Between the twist joint in a robot's upper arm and its elbow joint sits a short link, which also has to let the wires through.

Datum: the elbow's axis where it crosses the arm's axis; x outward along the elbow's axis, z up the arm.

- Above: the twist joint's output face at z 95, looking down. It is 56 mm in diameter, with a 20 mm pilot standing 2 mm out, six M4 threads on a 44 mm circle at 0, 45, 135, 180, 225 and 315° from x, and a 3 mm dowel on the same circle at 90°.
- Below: the elbow joint's 66 mm body runs inward from its flange seat at x 1. Flange 80 mm, eight 3.4 mm holes evenly spaced on a 73 mm circle, with z midway between two.
- Wires with plugs up to 10.3 × 5.3 mm come down the arm's axis and turn inward at z 56.
- Loads: 42 N m of bending at the upper face, any direction; 70 N m peak from either drive.
- 100 a year; left and right arms.

The elbow's seat is only 1 mm off the arm's axis, so a straight stem from the ring up to the twist joint stands right in the wires' way. I keep it there, as it has the shortest load path, and cut a window 21 mm wide through it from z 48 to 87. The wires turn inward through that.

This leaves two legs, each 9.5 mm wide. I thicken them from 10 to 14 mm beside the window. Bending of 42 N m across them gives 42,000 / 621 = 68 MPa. The 70 N m twist bends each leg to about 144 MPa. Both peak at the legs' ends and bend them the same way, so together they reach 212 MPa, which is why I mill it from 7075-T6, which yields near 500.

The ring is 10 mm thick and 88 mm across, tapped M3. Its rim has no holes, as nothing in this arm fastens there. The top disc is 8 mm thick and 58 across, with a 20 mm pilot bore. Front and back are alike but for the dowel's hole, so the part turned round fits the other arm.

The part in CadQuery (millimetres):

```python
"""Elbow fork."""

import math

import cadquery as cq

UPPER_ARM = 260


def polar(radius, degrees):
    return radius * math.cos(math.radians(degrees)), radius * math.sin(math.radians(degrees))


METRIC = {2.5: (0.45, 2.9, 4.5), 3: (0.5, 3.4, 5.5), 4: (0.7, 4.5, 7), 5: (0.8, 5.5, 8.5), 6: (1, 6.6, 10), 8: (1.25, 9, 13), 12: (1.75, 13, 18)}
H7 = 0.01  # a reamed or bored hole stands this much over its name
LEAD_IN = 0.5
SIX = (0, 45, 135, 180, 225, 315)
DOWEL_ANGLE = 90


class S20:
    """One size of joint. Its output face is z = 0 and it lies below; depths count down from there, and its wires leave toward +x."""

    body = 66  # housing behind the flange, which a link's ring takes
    pcd = 73  # ring screws: circle, thread, number
    m = 3
    count = 8
    out = 56  # output ring: diameter, screw circle, thread, angles, dowel
    out_pcd = 44
    out_m = 4
    out_angles = SIX
    dowel = 3
    gear = 32  # length of the reducer
    flange = 6
    pilot = 20  # head of the tube, on which a link centres
    seat = gear + flange


def ring_seat(part, s, plane, thick):
    """Where a link takes a joint's housing; the plane is the face under the flange, and looks toward the output."""
    bore = s.body + H7
    return (
        part.copyWorkplane(plane)
        .pushPoints([(0, 0)])
        .cskHole(bore, bore + 2 * LEAD_IN, 90, thick)
        .copyWorkplane(plane)
        .polarArray(s.pcd / 2, 180 / s.count, 360, s.count)
        .hole(s.m, thick)
    )


def output_seat(part, s, plane, thick, relief):
    """Where a link lies on a joint's output; the plane is that face, and looks at the joint. The dowel lies toward its +y."""
    bore = s.pilot + H7
    dowel = [polar(s.out_pcd / 2, DOWEL_ANGLE)]
    return (
        part.copyWorkplane(plane)
        .pushPoints([(0, 0)])
        .cskHole(bore, bore + 2 * LEAD_IN, 90, thick + relief)
        .copyWorkplane(plane)
        .pushPoints([polar(s.out_pcd / 2, a) for a in s.out_angles])
        .hole(METRIC[s.out_m][1], thick)
        .copyWorkplane(plane)
        .pushPoints(dowel)
        .hole(s.dowel + H7, s.dowel + 1.2)
        .copyWorkplane(plane)
        .pushPoints(dowel)
        .hole(s.dowel - 0.2, s.dowel + 2.5)
    )


ELBOW_OUT_FACE = 39
A3_OUT = -165


class ElbowFork:
    """A link from a twist joint's output down to the ring of the cross joint that follows."""

    size = S20
    out = ELBOW_OUT_FACE
    rise = UPPER_ARM + A3_OUT
    ring = 44
    thick = 10
    stem = 20
    disc = 8


FORK_PAD = 4  # the stem is this much thicker beside its wire window


def make_fork(f):
    """Its origin is on the cross joint's axis."""
    s, seat, under = f.size, f.out - f.size.seat, f.rise - f.disc
    corner, flare = f.ring * math.sqrt(2) - f.stem, f.stem + 4.4
    back, full = seat - f.thick, f.thick + FORK_PAD

    def stem_edges(z):
        return cq.selectors.BoxSelector((back - 1, -f.stem - 1, z - 0.5), (back + full + 1, f.stem + 1, z + 0.5))

    # ring and stem
    side = [(f.stem, corner), (f.stem, under), (flare, under), (flare, under + 1)]
    fork = cq.Workplane("YZ", origin=(back, 0, 0)).moveTo(*polar(f.ring, 135)).threePointArc((0, -f.ring), polar(f.ring, 45))
    for y, z in side + [(-y, z) for y, z in side[::-1]]:
        fork = fork.lineTo(y, z)
    fork = fork.close().extrude(full)
    fork = fork.edges("|X").edges(stem_edges(corner)).fillet(10)
    fork = fork.edges("|X").edges(stem_edges(under)).fillet(4.2)

    # only the stem has the pad
    fork = fork.cut(
        cq.Workplane("XY")
        .box(2 * FORK_PAD, 3 * f.ring, 3 * f.ring, centered=(False, True, False))
        .translate((seat, 0, 1 - 2 * f.ring))
    )

    fork = fork.union(cq.Workplane("XY", origin=(0, 0, under)).circle(s.out / 2 + 1).extrude(f.disc))

    # wires
    low = f.ring + 4
    window = (
        cq.Workplane("YZ", origin=(back, 0, 0))
        .center(0, (low + under) / 2)
        .rect(s.pilot + 1, under - low)
        .extrude(full)
        .edges("|X")
        .fillet(4.2)
    )
    fork = fork.cut(window)

    fork = ring_seat(fork, s, cq.Workplane("YZ", origin=(seat, 0, 0)), f.thick)
    return output_seat(fork, s, cq.Workplane("XY", origin=(0, 0, f.rise)), f.disc, relief=5)


result = make_fork(ElbowFork)
```
